A filter bag hangs from two 8 mm steel rods, 598 mm long, whose ends must rest on something at each side of the bag and slide along it when the bag is drawn out through the front. This part serves one side. From the bag's centre line, the rod ends reach 299 mm, the door opening's edge is at 301 mm, and loops and clips fill the rods out to 245 mm. A soaked bag puts 50 N on each rod end, so 100 N here. The cabinet's front and back walls stand 834 mm apart inside, and suction presses them together with some 500 N at this place. Oil mist; 480 needed yearly.

Since the part has to span from wall to wall anyway, I let it hold the walls apart too. It is an angle of 2 mm S235, laser cut and folded, with a 28 mm ledge and a 36 mm upright.

The upright's inner face is set at 301 mm, flush with the door opening, and guides the rod ends with 2 mm to spare. The ledge then reaches in to 275 mm, so each rod bears on 24 mm and the clips pass clear.

At each end a 20 mm tab is folded away from the bag and lies flat on the wall for welding. There the thrust passes through the upright alone, 30 x 2 = 60 mm², so 500 N is only about 8 MPa of compression. But the tab meets the wall only past its bend, 3 mm to the side of the upright's middle, and that adds 500 x 3 / (30 x 2² / 6) = 75 MPa of bending. The sum, some 83 MPa, is still well below the 235 MPa at which S235 yields. Being one straight fold, the ledge has no step to catch a rod.

The model, in CadQuery:

```python
"""Rod rail. A ledge for the bag's rods and a strut between the front and back walls, with a tab folded outward at each end.

X runs from wall to wall, with its zero midway. Y runs toward the bag from the upright's outer face, which stands 303 mm
from the bag's centre line. Z runs up from the ledge's underside.
"""

import cadquery as cq

WIDTH = 838
WALL = 2
INNER_X = WIDTH / 2 - WALL
ROD_RAIL_H, ROD_RAIL_FOOT, ROD_RAIL_TAB = 36, 28, 20

# Inside radii are one thickness
ledge = (
    cq.Workplane("YZ", origin=(-(INNER_X - 2 * WALL), 0, 0))
    .polyline([
        (0, ROD_RAIL_H), (0, 0), (ROD_RAIL_FOOT, 0),
        (ROD_RAIL_FOOT, WALL), (WALL, WALL), (WALL, ROD_RAIL_H),
    ])
    .close()
    .extrude(2 * (INNER_X - 2 * WALL))
    .edges(cq.selectors.NearestToPointSelector((0, WALL, WALL))).fillet(WALL)
    .edges(cq.selectors.NearestToPointSelector((0, 0, 0))).fillet(2 * WALL)
)

tabs = (
    cq.Workplane("XY", origin=(0, 0, 3 * WALL))
    .polyline([
        (INNER_X, -ROD_RAIL_TAB), (INNER_X, WALL), (-INNER_X, WALL), (-INNER_X, -ROD_RAIL_TAB),
        (-INNER_X + WALL, -ROD_RAIL_TAB), (-INNER_X + WALL, 0), (INNER_X - WALL, 0), (INNER_X - WALL, -ROD_RAIL_TAB),
    ])
    .close()
    .extrude(ROD_RAIL_H - 3 * WALL)
    .edges("|Z").edges(">>Y[-2]").fillet(WALL)
    .edges("|Z").edges(">>Y[-1]").fillet(2 * WALL)
)

result = ledge.union(tabs)
```
